Three toggle valves lock the axes of a measuring machine. They belong together on the front of its left column, where the operator's thumb finds them, and this part carries them.

Datum is the middle of four M4 threads at x ±43, y ±38 in a flat seat about 120 mm wide and 103 mm high. Behind is a window 78 x 36 mm, centred on (2, -3), for the valve bodies and hoses. Each valve has an M12 x 1 neck, an 18 mm flange in front and an 18 mm hexagon nut behind. Its lever is 20 mm wide and hangs 41.5 mm below the neck's axis. A thumb pushes with about 20 N. Valves should come out with their hoses on. The part is in plain view and handled daily; 300 a year.

The valves clamp a thin panel between flange and nut, so a flat sheet does the work: 2 mm 5052, laser cut, tumbled and powder coated.

Their pitch is 25.5 mm. That leaves 5.5 mm between levers for a thumb, and 4.7 mm between the corners of the nuts. The row of nuts is 71.8 mm long and passes the 78 mm window, so the whole plate lifts off with its valves. The holes are 12.4 mm, which leaves room for the coating round the thread.

The plate is 110 x 96 mm and stays on its seat all round. The row lies 3 mm below the middle, in line with the window, so the levers end 3.5 mm above the lower edge. Four 4.5 mm holes at the corners take the screws, clear of the outer levers.

The model, in CadQuery:

```python
"""Switch plate."""

import cadquery as cq

SIDES = (-1, 1)
CLEARANCE = {3: 3.4, 4: 4.5, 5: 5.5, 6: 6.6, 8: 9}
PLATE = 2

SWITCH_SIZE = (110, 96, 5)
SWITCH_HOLES = [(43 * i, 38 * j) for i in SIDES for j in SIDES]
VALVE_STEP = 25.5
VALVE_D = 12
VALVES = [(2 + VALVE_STEP * k, -3) for k in (-1, 0, 1)]

length, width, radius = SWITCH_SIZE

plate = (
    cq.Workplane("XY")
    .rect(length, width)
    .extrude(PLATE)
    .edges("|Z")
    .fillet(radius)
    .faces(">Z")
    .workplane(origin=(0, 0, 0))
    .pushPoints(SWITCH_HOLES)
    .hole(CLEARANCE[4])
    .pushPoints(VALVES)
    .hole(VALVE_D + 0.4)
)

result = plate
```
